A welding robot's motor and signal leads enter its base through an opening 130 mm wide and 140 mm high. We need the closure that carries the plugs. Dimensions are from the opening's centre.

- The base has four M5 threads, 154 mm apart across and 156 mm in height. The face around them is about 185 x 200 mm.
- Two upright rectangular sockets sit 12 mm below centre, 30 mm to each side. Each needs an 86 x 35 mm window and four M4 screws on 103 x 32 mm, put in from outside.
- Inside, a steel bracket that grips the leads is to be welded on. Its legs stand 58 to 61 mm to each side.
- Also inside, two M3 standoffs hold a circuit board: 50 mm above centre, 90 mm apart.
- Surroundings: dust and spatter.
- Quantity: 30 a year.

A flat plate does the whole job. The bracket has to be welded to it, so it is S235 like the bracket, laser cut with both windows and powder coated after welding.

At 174 x 172 mm it overlaps the opening by 17 mm above and below and by 21 mm at the sides. That covers the M5 screws and still fits the face. The base's face is left as cast, so a plate screwed on dry would let dust in. It is therefore set on a bead of flange sealant, all round the opening and inside the M5 screws. The sealant is a neutral-cure silicone, which fills the casting's unevenness and doesn't corrode the circuit board. Whoever takes the plate off to reach the board must scrape off the old bead and lay a new one.

The thickness is 5 mm because the plate is its own nut. The sockets' M4 screws get seven turns of thread, so nobody has to hold nuts inside a closed base. The M3 standoffs screw into the same thickness. These small threads are drilled and tapped after cutting, and plugged before the powder coat, which would jam them. The coat is also kept off a ring 10 mm across under each M5 head, so that these screws earth the plate to the base.

The windows leave a 25 mm web between them. Their outer edges lie 47.5 mm from the centre, which leaves 10.5 mm to the bracket's legs for the weld.

The part in OpenSCAD (millimetres):

```openscad
// Connector plate, drawn flat: x is upward on the base and z outward. The origin is the opening's centre, on the plate's inner face.

$fn = 96;

CLEAR_M5 = 5.5;
BOX_WINDOW = [130, 140];
PLUG_Y = 30;
PLUG_WINDOW = [86, 35];
PLUG_PITCH = [103, 32];
PLUG_PLATE_T = 5;
BOARD_HOLES = 90;
BOARD_Z = 50;

PLUG_X = -12;
PLUG_THREAD = 4;
BOARD_THREAD = 3;
eps = 0.01;

function pair(apart) = [-apart / 2, apart / 2];

function grid(xs, ys) = [for (x = xs, y = ys) [x, y]];

module rounded_rectangle(size, corner) {
    offset(r = corner)
        square([size[0] - 2 * corner, size[1] - 2 * corner], center = true);
}

module holes(spots, d) {
    for (spot = spots)
        translate([spot[0], spot[1], -eps])
            cylinder(d = d, h = PLUG_PLATE_T + 2 * eps);
}

PLUG_SPOTS = grid([PLUG_X], pair(2 * PLUG_Y));
PLUG_HOLES = [for (s = PLUG_SPOTS, hole = grid(pair(PLUG_PITCH[0]), pair(PLUG_PITCH[1]))) s + hole];
PLATE_FIXINGS = grid(pair(BOX_WINDOW[1] + 16), pair(BOX_WINDOW[0] + 24));  // a bead of flange sealant runs between these and the opening
BOARD_POSTS = grid([BOARD_Z], pair(BOARD_HOLES));

difference() {
    linear_extrude(PLUG_PLATE_T)
        rounded_rectangle([BOX_WINDOW[1] + 34, BOX_WINDOW[0] + 42], 8);

    holes(PLUG_HOLES, PLUG_THREAD);
    holes(PLATE_FIXINGS, CLEAR_M5);
    holes(BOARD_POSTS, BOARD_THREAD);

    for (s = PLUG_SPOTS)
        translate([s[0], s[1], -eps])
            linear_extrude(PLUG_PLATE_T + 2 * eps)
                rounded_rectangle(PLUG_WINDOW, 3);
}
```
